- Four cables of a bench microscope run over the top of a column and hang down behind it. This part carries their weight and keeps them off a metal edge. 40 a year.
- It lies on a flat plate, 60 mm wide, with an opening 48 wide and 22 deep. Datum: middle of the opening's front edge, x across, y rearward.
- The cables pass vertically at y 7: 3 mm thick at x −14, 4 mm at −7, 6 mm at 1 and 3.8 mm at 9.
- Each hangs about half a metre and weighs less than 0.5 N.
- They already have their plugs on, so they can't be threaded through a closed hole.
- Screw heads stand on the plate up to y −16.
- Indoor lab air; no tools for fitting a cable.

Closed holes are out, so the part is a comb. Each cable drops through the rear of the opening and is pushed forward into its own slot.

EPDM sheet, 3 mm thick, grips without cutting into the jackets. Each slot is 0.3 mm narrower than its cable: 2.7, 3.7, 5.7 and 3.5 mm. The slots' round ends are centred on y 7, 4 mm inside the rear edge. At least 3.3 mm of rubber stands between neighbouring slots.

The comb is 56 mm wide and reaches from y −7 to 11. That gives it a 7 mm strip of plate in front of the opening and 4 mm at each side to be glued to, and leaves 11 mm of the opening free for putting cables in.

Laser cutting needs no die, which 40 pieces a year wouldn't repay.

The model, in FreeCAD:

```python
"""Cable grip. The cap is the plate that it lies on, with its top at z = 0. Here y counts from a line 38 mm in front of the opening's front edge, so y 38 is the brief's y 0."""

import FreeCAD as App
import Part
from FreeCAD import Vector

CAP_CABLES = 45
OVER_COLUMN = {"focus motor": (3, -14), "camera": (4, -7), "zoom": (6, 1), "lamp": (3.8, 9)}  # each cable's diameter and its x in the cap
GRIP_WIDTH, GRIP_Y, GRIP_T, SQUEEZE = 56, (31, 49), 3, 0.3  # the rubber comb on the cap, and how much a grip pinches its cable


def notch(x, y, length, width, height):
    r = width / 2
    left, right = Vector(x - r, y, 0), Vector(x + r, y, 0)
    back_left, back_right = Vector(x - r, y + length, 0), Vector(x + r, y + length, 0)
    outline = Part.Wire([
        Part.Arc(left, Vector(x, y - r, 0), right).toShape(),
        Part.LineSegment(right, back_right).toShape(),
        Part.LineSegment(back_right, back_left).toShape(),
        Part.LineSegment(back_left, left).toShape(),
    ])
    return Part.Face(outline).extrude(Vector(0, 0, height))


grip = Part.makeBox(GRIP_WIDTH, GRIP_Y[1] - GRIP_Y[0], GRIP_T, Vector(-GRIP_WIDTH / 2, GRIP_Y[0], 0))
corners = [e for e in grip.Edges if abs(e.BoundBox.ZLength - GRIP_T) < 0.01]
grip = grip.makeFillet(2, corners)
for d, x in OVER_COLUMN.values():
    grip = grip.cut(notch(x, CAP_CABLES, 10, d - SQUEEZE, GRIP_T))

result = grip
Part.show(result)
```
